One turning disc sets a monochromator's bandwidth at entrance and exit together, with at least five settings from 2 nm or finer to 15 nm or wider, where 1 mm of slit passes 3.6 nm, falling to 3.1 nm near 800 nm. It sits on a motor hub with a 7 mm pilot and two M3 threads 13 mm apart, moves in 1.8 degree steps, and meets the two beams 40 mm from its axis on opposite sides, one square to it and one leaning 22.8 degrees outwards along the radius. Tubes of 21 mm outside and 18 mm inside diameter end 0.5 mm in front of it, centred 40 and 43.5 mm from the axis, and light may cross the disc there only through the chosen slits; a 150 W xenon arc is focused on some of the 1,200 discs made a year.

Fixed slits in one foil need no moving edges, so each setting repeats. I cut six pairs, 0.3, 0.45, 0.85, 1.4, 2.8 and 5.6 mm wide and 10 mm high. At 3.6 nm/mm they pass about 1.1 to 20 nm, and the widest still gives 5.6 x 3.1 = 17 nm near 800 nm.

The widths lie along the radius. An indexing error of 0.1 degree then moves a slit 0.07 mm along its length and not across it. Pairs are 28.8 degrees apart, exactly 16 motor steps, which puts neighbouring slits outside the tubes' noses. The 54 mm radius just covers the further nose, 43.5 + 10.5 mm.

The foil is 0.3 mm thick, no thicker than its finest slit is wide. Slits for the leaning beam are 0.3 x tan 22.8° = 0.13 mm wider, to make up for the foil's shadow. Brass spreads the arc's heat better than stainless steel, and blackening cuts reflections.

CAD program (FreeCAD, mm):

```python
"""Slit disc."""

import math

import FreeCAD as App
import Part
from FreeCAD import Vector

SLIT_Y = -190
SLIT_SPAN = 80
SPREAD = math.degrees(math.atan2(SLIT_SPAN, -SLIT_Y))
SLITS = (1.4, 2.8, 5.6, 0.3, 0.45, 0.85)
SLIT_H = 10
FOIL = 0.3
SLIT_PITCH = 16 * 1.8
DISC_R = 54
HUB_PILOT = 7
HUB_SCREWS = (-6.5, 6.5)

disc = Part.makeCylinder(DISC_R, FOIL)
cuts = [Part.makeCylinder(HUB_PILOT / 2 + 0.025, 3 * FOIL, Vector(0, 0, -FOIL))]
for x in HUB_SCREWS:
    cuts.append(Part.makeCylinder(1.6, 3 * FOIL, Vector(x, 0, -FOIL)))
for k, width in enumerate(SLITS):
    for side, shadow in ((0, FOIL * math.tan(math.radians(SPREAD))), (180, 0)):  # the right-hand beam passes aslant
        w = width + shadow
        slit = Part.makeBox(w, SLIT_H, 3 * FOIL, Vector(SLIT_SPAN / 2 - w / 2, -SLIT_H / 2, -FOIL))
        slit.rotate(Vector(0, 0, 0), Vector(0, 0, 1), SLIT_PITCH * k + side)
        cuts.append(slit)

result = disc.cut(cuts)
Part.show(result)
```
